At the rear of a motor's stator every tooth needs an end piece that carries the coil's turns over the iron and also supports a circuit board, the ring that joins the coils. Twelve a motor, 240,000 a year.

Heights are from the stack's end, radii from the stator's axis. The tooth is 11.5 wide between its shoe at 43.3 and the yoke at 52.5; the back of the shoe slopes 28° toward the bore. The next tooth follows at 30°. The coil builds up 6 mm thick. Slot films stand 2.7 out of the stack on both sides of the tooth. The yoke has a 2.1 hole at radius 55. The board is 1.6 thick, lies at height 10 and ends at radius 55.5, so its 2.1 hole above that one is a notch, open 1.85 wide at the rim. Temperature reaches 130 °C. The piece must stay put before the coil is wound.

A small insulating shape in this number is injection moulded, here in flame-retardant PBT with 30% glass.

The wire runs over a saddle 3.5 high, taller than the films beside it. With 6 mm of coil on top that makes 9.5, so the two cheeks that hold the turns are 10 high and end at the board. They are 1.2 thick. The inner one follows the shoe's slope. The outer one reaches 13 to each side, about 1 mm short of the line to the next tooth. The saddle is hollow underneath, with 1.2 walls like the cheeks.

A 2 mm peg, 3 long, places the piece in the yoke until the coil traps it. A plain peg would be 0.1 loose in its 2.1 hole, and the piece could drop out when its end of the stack faces down. So the peg has three crush ribs, 2.2 across at its root and 2.0 at its tip: they start freely in the hole, which then crushes each by up to 0.05 over the 1.5 mm next to the root. Above the peg a 3.4 post carries the board. A second peg passes through the board's notch and is staked hot into a head 3.4 across and 0.8 high, which grips the board on the notch's inner side and flanks, so the board needs no screws.

CAD program (CadQuery, mm):

```python
"""Ring insulator. The rear cap carries the connection ring on a post, whose peg is heat-staked over it."""

import math
import cadquery as cq

DRAFT, CORE_DRAFT = 1, 2
STATOR_BORE = 82
SLOTS = 12
TOOTH_W, TOOTH_ROOT, YOKE_AT = 11.5, 43.3, 52.5
SLOT_MOUTH, TIP_T = 2, 1.2
LINER_GAP = 0.03
CHEEK_T, CHEEK_H, SADDLE_H, INNER_CHEEK_X, OUTER_CHEEK_X = 1.2, 10, 3.5, 9, 13
PEG_AT = 55
PEG_D = 2
PEG_IN = 3
CRUSH_RIBS, CRUSH_D, CRUSH_R = 3, 2.2, (0.15, 0.25)  # on the peg: across them at its root; each rib's radius at the tip, and at the root
POST_D = 3.4
STAKE_H = 0.8
BOARD_T = 1.6


def turned(points, angle):
    c, s = math.cos(math.radians(angle)), math.sin(math.radians(angle))
    return [(x * c - y * s, x * s + y * c) for x, y in points]


SHOE_TIP = turned([(-SLOT_MOUTH / 2, STATOR_BORE / 2 + TIP_T)], -180 / SLOTS)[0]
SHOE_ANGLE = math.degrees(math.atan2(SHOE_TIP[1] - TOOTH_ROOT, SHOE_TIP[0] - TOOTH_W / 2))  # the back of the tooth's shoe


def end_cap(post_h):
    """z = 0 lies on the stack's end. The saddle stands between the ends of two liners, and a peg enters the yoke."""
    half, root, yoke = TOOTH_W / 2 - LINER_GAP, TOOTH_ROOT - LINER_GAP, YOKE_AT + LINER_GAP
    tip = root + (INNER_CHEEK_X - half) * math.tan(math.radians(SHOE_ANGLE))
    inner = [(half - 0.3, root - CHEEK_T), (INNER_CHEEK_X - 0.55, tip - CHEEK_T + 0.15), (INNER_CHEEK_X, tip), (half, root)]
    cheeks = (  # the cheeks that hold the coil's end
        cq.Workplane("XY")
        .polyline(inner + [(-x, y) for x, y in reversed(inner)])
        .close()
        .moveTo(0, yoke + CHEEK_T / 2)
        .rect(2 * OUTER_CHEEK_X, CHEEK_T)
        .extrude(CHEEK_H, taper=0.6)
    )
    saddle = (  # the saddle that the wire runs over
        cq.Workplane("XZ", origin=(0, root - CHEEK_T / 2, 0))
        .polyline([(-half, 0), (half, 0), (half - 0.05, SADDLE_H), (0.05 - half, SADDLE_H)])
        .close()
        .extrude(root - yoke - CHEEK_T)
        .edges("|Y")
        .edges(">Z")
        .fillet(1)
    )
    hollow = (
        cq.Workplane("XY", origin=(0, (root + yoke) / 2, 0))
        .placeSketch(cq.Sketch().rect(2 * (half - CHEEK_T), yoke - root).vertices().fillet(1))
        .extrude(SADDLE_H - CHEEK_T, taper=CORE_DRAFT)
        .faces(">Z")
        .edges()
        .fillet(0.5)
    )
    web = POST_D / 2 - 0.5  # half the width of the web that ties the post to the cheek
    web_end = PEG_AT - math.sqrt((POST_D / 2) ** 2 - web**2)
    post = (
        cq.Workplane("XY")
        .moveTo(-web, yoke + CHEEK_T / 2)
        .lineTo(web, yoke + CHEEK_T / 2)
        .lineTo(web, web_end)
        .threePointArc((0, PEG_AT + POST_D / 2), (-web, web_end))
        .close()
        .extrude(post_h, taper=0.6)
    )
    peg = (
        cq.Workplane(cq.Plane(origin=(0, PEG_AT, 0), xDir=(1, 0, 0), normal=(0, 0, -1)))
        .circle(PEG_D / 2)
        .extrude(PEG_IN, taper=DRAFT)
    )
    rib = cq.Solid.makeCone(*CRUSH_R, PEG_IN, cq.Vector(0, 0, -PEG_IN))
    ribs = (  # they hold the cap until its coil is wound
        cq.Workplane("XY", origin=(0, PEG_AT, 0))
        .polarArray(CRUSH_D / 2 - CRUSH_R[1], 90, 360, CRUSH_RIBS)
        .eachpoint(lambda loc: rib.moved(loc), True)
    )
    return cheeks.union(saddle).cut(hollow).union(post).union(peg).union(ribs)


staked = True

head_d, head_h = (POST_D, STAKE_H) if staked else (PEG_D, STAKE_H * (POST_D / PEG_D) ** 2)
cap = end_cap(CHEEK_H)
for d, z, high in ((PEG_D, CHEEK_H, BOARD_T), (head_d, CHEEK_H + BOARD_T, head_h)):
    cap = cap.union(cq.Workplane("XY", origin=(0, PEG_AT, z)).circle(d / 2).extrude(high))

result = cap
```
